The power switch of our toy car sits inside the nose, and a child has to work it from below with a fingertip. Please design the piece that links the two.

Datum is the middle of the switch's lower face; x is the direction of travel, z up. The switch's lever is 3 x 2 mm, long side along x, reaches down to z -5.5 and moves 1.5 mm to each side. Below it the car's floor has a window, 10 mm along x and 4.7 mm across at its narrowest. The floor slopes by 24 degrees across the travel: under the middle its inside is at z -6.1 and its outside at z -7.8. Posts beside the switch leave 5.3 mm to each side of the middle.

It must be easy to find, and must not come out if it's pulled. Floor dirt and splashes reach it. 100,000 a year.

The slider is a small block that hangs on the lever and looks out of the window. I mould it in ABS.

Its body is 6.2 x 4 mm at the top and tapers downward by 0.9 degrees. With 1.5 mm of travel it reaches x ±4.6, inside the window's ±5. It ends at z -10.6, so 2.8 mm stand out under the middle, and three grooves across the end give grip.

The socket is 0.06 mm smaller than the lever each way and holds it over 4.1 mm. It runs on to z -8.8, which keeps the block from being a solid lump.

A press grip alone could be pulled off, so a flange 5.8 mm wide sits above the 4.7 mm window and can't pass it. At full travel the flange reaches x ±4.9 and stays 0.4 mm clear of the posts. It also sets the order: the slider goes on the switch before the switch goes into the car.

The model, in CadQuery:

```python
"""Switch slider."""

import cadquery as cq

GRIP = 0.06  # interference of a moulded bore; what it grips is knurled, or shut in besides

SWITCH_LEVER = 3

# origin: the switch's face
slider = (
    cq.Workplane("XY", origin=(0, 0, -2.4))
    .rect(6.2, 4)
    .extrude(-8.2, taper=0.9)
    .union(cq.Workplane("XY", origin=(0, 0, -2.6)).rect(6.8, 5.8).extrude(1.2))
)
slots = (
    cq.Workplane("XY", origin=(0, 0, -11))
    .pushPoints([(x, 0) for x in (-1.6, 0, 1.6)])
    .rect(0.7, 6)
    .extrude(0.8)
)
pocket = (
    cq.Workplane("XY", origin=(0, 0, -8.8))
    .rect(SWITCH_LEVER - GRIP, 2 - GRIP)
    .extrude(8.8)
)

result = slider.cut(slots).cut(pocket)
```
